A plastic oil-mist separator stands on a pump's aluminium case and must not weep oil at its foot.

Sizes are from the separator's centre.
- Its rim is 48 mm outside and only 2 mm wide; it sits on a milled seat of 49 mm.
- Two 8 mm vents come up through the seat, 15 mm to either side. Gas rises through them and oil runs back.
- Two M4 screws, 17.5 mm out on the other axis, hold the separator down; plastic allows only light tightening.
- The oil mist is warm, up to 80 °C.
- 3,000 a year.

Light screws and a plastic rim need a soft seal, so this is NBR, which stands oil. The sheet is 1 mm thick, and is meant to be squeezed to about 0.8 mm.

A ring that followed the rim would be 2 mm wide, too narrow to cut cleanly or lay straight. I make a full 48 mm disc, which locates itself on the screws. A steel-rule die cuts it.

The vent holes are 9 mm, 0.5 mm clear all round, so the rubber doesn't cover the vents or dam the returning oil. The screw holes are 4.5 mm. At least 4 mm of rubber is left between any hole and the edge.

The model, in build123d:

```python
"""Separator gasket."""

from build123d import *

GASKET = 1
BALLAST = (-95, -22)
SEPARATOR = (-60.5, -19)
INLET = (-25, 21)
SCREW_STEP = {BALLAST: (0, 14), SEPARATOR: (17.5, 0), INLET: (0, 17)}
SEPARATOR_D = 48
VENT_D, VENT_Y = 8, 15
UP = (Align.CENTER, Align.CENTER, Align.MIN)

with BuildPart() as gasket:
    Cylinder(SEPARATOR_D / 2, GASKET, align=UP)
    with GridLocations(0, 2 * VENT_Y, 1, 2):
        Hole(VENT_D / 2 + 0.5)
    with GridLocations(2 * SCREW_STEP[SEPARATOR][0], 0, 2, 1):
        Hole(2.25)

result = gasket.part
```
